A servo reads its position from a small rotary sensor, and this part passes the output gear's angle to the sensor's shaft without play. The gear has a round-ended slot in its underside, 5.2 x 4 mm and 2.8 mm high; the fixed shaft line below it brings up a 3.5 mm shaft with two flats 2.0 mm apart, which reaches 2.45 mm into the slot. Only the sensor's own friction loads it, in grease, over 180 degrees of travel, and 5,000 are wanted each year.

Any play here becomes a position error, while the torque is next to nothing. That suits a soft part that is slightly tight on both sides, so I mould it in PA6, which gives without cracking.

Outside it is 5.3 x 4.1 mm, 0.1 more than the slot, and its straight sides key it. The hole's flats are 1.96 mm apart and grip the shaft's 2.0. Its round part is 3.58 mm across, which clears the shaft only until the part is in the slot. There the outside is squeezed by 0.1 mm and the hole closes by about as much, to some 1.86 mm across the flats and 3.48 across the round part. The flats then grip by about 0.14, and the round part touches too, by about 0.02; shaft and part turn together, so that touch adds neither play nor wear.

At 2.5 mm high, it leaves 0.3 mm of the slot free. Below the upper chamfer, the wall is 0.72 mm at its thinnest, at the hole's corners. A 0.2 mm chamfer round the upper edge leads it into the slot. One core pin forms the two-flat hole, and the mould opens straight along it.

The part in CadQuery (millimetres):

```python
"""Sensor coupling. Keyed by its straight sides, and captive between the gear and the fixed hollow post that the sensor's shaft comes up through."""

import cadquery as cq

coupling_l = 5.2
coupling_w = 4
coupling_h = 2.5
coupling_press = 0.1
flats_press = 0.04
lead_in = 0.2
unit_play = 0.04
pot_shaft_d = 3.5
pot_flats = 2


def two_flat_hole():
    """The coupling's hole for the potentiometer's shaft."""
    flats = cq.Workplane("XY").rect(coupling_l, pot_flats - flats_press).extrude(coupling_h)
    return (
        cq.Workplane("XY")
        .circle(pot_shaft_d / 2 + unit_play)
        .extrude(coupling_h)
        .intersect(flats)
    )


coupling = (
    cq.Workplane("XY")
    .slot2D(coupling_l + coupling_press, coupling_w + coupling_press)
    .extrude(coupling_h)
    .faces(">Z")
    .edges()
    .chamfer(lead_in)
    .cut(two_flat_hole())
)

result = coupling
```
